- Closes an oil-filled junction box on a subsea machine, and carries all its cable connectors.
- Datum: middle of the box; mm.
- Box rim: 960 × 570, with an O-ring on a loop of 860 × 470. It has 14 tapped M10 holes: at x = 0, ±209 and ±418 with y = ±263, and at (±458, ±131.5).
- Connectors, each sealed by an O-ring under its hexagon, with 14 of thread: twelve M20 (27 across flats), one M32 (41) and one M36 (46), all × 1.5.
- Also a relief valve M16 × 1.5 with an O-ring, and a hose adaptor with taper thread M16 × 1.5.
- The oil stands up to 1 bar above the sea.
- Sea water to 1,000 m. One a year.

Fifteen O-rings seal on the top face. Paint under them would lift, and bare carbon steel would rust, so the lid is 316 plate with its seal faces left bare.

It is 15.5 mm thick after grinding. One bar on 860 × 470 mm bends it to about 50 MPa. Under the 1 mm spot faces 14.5 mm remain, which takes the connectors' 14 mm of thread. The underside is ground flat for the rim's O-ring.

The M20 connectors stand in two rows of six, 60 mm apart. That leaves 28 mm or more between the hexagons for a spanner, and 24 mm between their 36 mm spot faces. The two large ones sit beside the second row. Relief valve and hose adaptor are at the other end, away from the cables.

Fourteen 11 mm holes match the rim. They lie outside the seal, so the bolts can't leak. The outline is cut from plate, then drilled and tapped.

The part in CadQuery (millimetres):

```python
"""Signal lid. x and y run from the middle of the box; z = 0 is the underside, which lies on the rim."""

import cadquery as cq

SIDES = (-1, 1)
CLEAR = {3: 3.2, 4: 4.5, 6: 6.6, 8: 9, 10: 11, 12: 13.5, 16: 17.5, 20: 22, 48: 52}  # ISO 273 clearance holes
LAND = 20  # twice this rounds the corners, and keeps the long sides' end bolts clear of them
NIPPLE_M = 16
BOX = (960, 570, 530)
BOX_LID_T = 15.5
LID_BOLT_EDGE = 22
LID_NIPPLE = (300, -190)
LID_VENT = (300, 185)
PLUGS = {"Fibre plug": (16, 22), "Small plug": (20, 27), "Feed plug": (24, 32), "Supply plug": (32, 41), "Data plug": (36, 46), "Power plug": (40, 55)}  # thread, across flats
SPOT_DS, SPOT_DEEP = {16: 30, 20: 36, 24: 42, 27: 52, 32: 52, 36: 58, 40: 68}, 1  # by thread: the spot faces that the lids' fittings seal on, Ra 0.8
SIGNAL_PLUGS = {"Small plug": [(x + 60 * k, y) for x, y in ((-350, -160), (-200, 170)) for k in range(6)], "Data plug": [(-350, 170)], "Supply plug": [(-270, 170)]}
LID_BOLT_X, LID_BOLT_Y = (size / 2 - LID_BOLT_EDGE for size in BOX[:2])
LID_BOLTS = [*((k * (LID_BOLT_X - 2 * LAND) / 2, j * LID_BOLT_Y) for k in range(-2, 3) for j in SIDES), *((i * LID_BOLT_X, j * LID_BOLT_Y / 2) for i in SIDES for j in SIDES)]
SIGNAL_PORTS = {NIPPLE_M: [LID_VENT], **{PLUGS[name][0]: spots for name, spots in SIGNAL_PLUGS.items()}}


def lid_ports(lid, ports):
    """Tapped through a lid, each in a spot face of its top; ports: {thread: places}."""
    for m, spots in ports.items():
        lid = lid.faces(">Z").workplane(origin=(0, 0, 0)).pushPoints(spots).cboreHole(m, SPOT_DS[m], SPOT_DEEP)
    return lid


def slab(w, h, t, r=0, holes=()):
    """A rectangular plate about its middle; holes: (diameter, centres)."""
    piece = cq.Workplane("XY").box(w, h, t, centered=(True, True, False))
    if r:
        piece = piece.edges("|Z").fillet(r)
    for d, centres in holes:
        piece = piece.faces(">Z").workplane(origin=(0, 0, 0)).pushPoints(centres).hole(d)
    return piece


ports = SIGNAL_PORTS

piece = slab(*BOX[:2], BOX_LID_T, 2 * LAND, [(CLEAR[10], LID_BOLTS), (NIPPLE_M, [LID_NIPPLE])])

result = lid_ports(piece, ports)
```
